- Turns and carries the gripper of a robot's hand. Lengths are from the wrist axis.
- Drive: a gearmotor shaft of 12 mm with a 4 mm key, ending at 84; 14 N m, 18 at peak.
- Slip ring: 20 mm bore, from 67 to 88. Its two bundles of wires leave at the front and must reach the gripper.
- Two 6005 bearings (25 x 47 x 12), at 100 to 112 and 128 to 140, with a loose spacer between them.
- A fixed cover plate with a 42 mm hole lies from 140 to 142.
- The gripper hangs on a sleeve of 54 mm outside and 48 inside, which starts at 145. It has six 4.5 mm holes for M4 screws round it at 150, 60 degrees apart.
- Load: 15 kg at 450.
- Some damp; 12 a year.

The load hangs 316 mm in front of the front bearing, so that bearing carries 147 x 344 / 28 = 1.8 kN. I turn the spindle in one piece from 42CrMo4 and zinc-plate it.

The rear is a 20 mm socket over the motor's shaft, and the slip ring sits round it. Then a neck of 13 mm lets the wires turn inward; at 18 N m it has 42 MPa of shear. From there two 4.5 mm holes take them forward through the 25 mm bearing seat. They leave only 1.25 mm of skin, and 0.7 under the circlip's groove, so the drilling has to run true.

A circlip behind the rear bearing and a 31 mm collar at 140 fix the spindle lengthwise, and the collar passes through the cover plate. In front, a 48 mm spigot 10 long centres the sleeve, with six radial M4 threads. It is hollowed to 34 mm, where the wires come out.

The hollow starts at 145, level with the front of the 54 mm flange. The collar is narrower than the hollow and ends at 142.5, so only the flange's 2.5 mm of steel joins it to the spigot; the load's 147 x 307 = 45 N m bends that web to about 40 MPa. A hollow from 143 would leave 0.5 mm and about 1000 MPa, and the front would break off, as the steel yields at 750.

CAD program (CadQuery, mm):

```python
"""Roll spindle."""

import cadquery as cq

LEAD_IN = 0.3
K6 = 0.01
SLIP = 0.04
KEY_PLAY = 0.3
ROLL_SHAFT = 12
ROLL_KEY = 4
ROLL_SOCKET = 17
BULKHEAD_X = 58
BULKHEAD_T = 8
ROLL_BEARINGS, SLEEVE_X, SLEEVE_D, SLEEVE_BORE = (100, 128), (145, 250), 54, 48
SLEEVE_ANGLES, ROLL_WIRES = range(0, 360, 60), {"motor": (-9, 0), "camera": (0, -9)}
ROLL_RETAINER_T = 2


def disc(z0, z1, d):
    """A cylinder about Z between two heights."""
    return cq.Workplane("XY", origin=(0, 0, z0)).circle(d / 2).extrude(z1 - z0)


def motor_key_roof(shaft, key):
    return shaft / 2 + 0.4 * key + KEY_PLAY


start, (rear, front), flange = BULKHEAD_X + BULKHEAD_T + 1, ROLL_BEARINGS, SLEEVE_X[0]
socket_end = start + ROLL_SOCKET + 5
flange_back = front + 12.5 + ROLL_RETAINER_T
end = flange + 10

spindle = (
    disc(start, socket_end, 20 - SLIP).edges("%CIRCLE").chamfer(LEAD_IN)
    .union(disc(socket_end, rear - 3, 13))
    .union(disc(rear - 3, rear - 1.3, 25).edges("<Z").chamfer(LEAD_IN))
    .union(disc(rear - 1.3, rear, 23.9))
    .union(disc(rear, front + 12, 25 + K6))
    .union(disc(front + 12, flange_back, 31).edges("<Z").chamfer(LEAD_IN))
    .union(disc(flange_back, flange, SLEEVE_D).edges("%CIRCLE").chamfer(LEAD_IN))
    .union(disc(flange, end, SLEEVE_BORE - SLIP).edges(">Z").chamfer(LEAD_IN))
)

# the hollow leaves the flange its full 2.5, which carries the load to the collar
spindle = (
    spindle
    .cut(disc(start, start + ROLL_SOCKET + 2.5, ROLL_SHAFT))
    .cut(disc(flange, end, 34))
)
spindle = spindle.faces("<Z").edges(cq.selectors.RadiusNthSelector(0)).chamfer(LEAD_IN)
spindle = spindle.faces(">Z").edges(cq.selectors.RadiusNthSelector(0)).chamfer(LEAD_IN)

# the key bears 80 MPa at 14 N m
keyway = cq.Workplane("XY", origin=(0, 0, start)).box(
    motor_key_roof(ROLL_SHAFT, ROLL_KEY), ROLL_KEY, ROLL_SOCKET, centered=(False, True, False)
)
spindle = spindle.cut(keyway)

wires = (
    cq.Workplane("XY", origin=(0, 0, flange))
    .pushPoints(list(ROLL_WIRES.values()))
    .circle(4.5 / 2)
    .extrude(-(flange - rear + 3))
)
spindle = spindle.cut(wires)

sleeve_hole = cq.Workplane("YZ", origin=(SLEEVE_D / 2 - 12, 0, flange + 5)).circle(4 / 2).extrude(12)
for angle in SLEEVE_ANGLES:
    spindle = spindle.cut(sleeve_hole.rotate((0, 0, 0), (0, 0, 1), angle))

result = spindle
```
